A sprung drive unit slides up and down on upright 12 mm steel rods. Each rod stands in a block whose flat top is the datum; the nearest edge of that face is 12 mm from the rod's axis. At normal height the unit's flat underside, with a 19 mm bush round the rod, hangs 15 mm above the block. At one of each unit's two rods the underside is flat only to 7 mm from the rod's axis on the side toward the unit's middle; from there it curves down with a radius of 7 mm. It may sink 10 mm and must then land softly. When the vehicle is lifted, springs and weight rest on the stop with about 120 N a rod. It lives indoors, near the floor, and should stay in place without fixings. Four serve each vehicle, 200 a year.

Fifteen millimetres of gap less ten of travel leaves 5 mm, so the stop is a flat ring cut from 5 mm natural rubber sheet; at this number a cutting step is all it needs. The bore is 11.8 mm on a 12 mm rod, and that slight stretch holds the ring down on the block. The outside is 22 mm. It stays 1 mm inside the block's nearest edge and reaches past the 19 mm bush, so the unit's housing lands on rubber as well as the bush. Where the underside curves down, it hangs 1.3 mm lower over the ring's edge and touches there first, after 8.7 mm; the rubber gives by a quarter of its thickness at that edge, and the landing stays soft. The ring's area is 267 mm², and 120 N press it with 0.45 MPa, which soft rubber carries without being crushed.

CAD program (CadQuery, mm):

```python
"""Droop stop."""

import cadquery as cq

KEEL_Z = 25
WHEEL_D = 150
AXLE_Z = WHEEL_D / 2
EAR_DROP = 15
ROD_D = 12
TRAVEL = 10
BLOCK_H = 20
DROOP_D, DROOP_T, STOP_GRIP = 22, AXLE_Z - EAR_DROP - TRAVEL - KEEL_Z - BLOCK_H, 0.2

outer = DROOP_D
bore = ROD_D - STOP_GRIP
length = DROOP_T

result = cq.Workplane("XY").circle(outer / 2).circle(bore / 2).extrude(length)
```
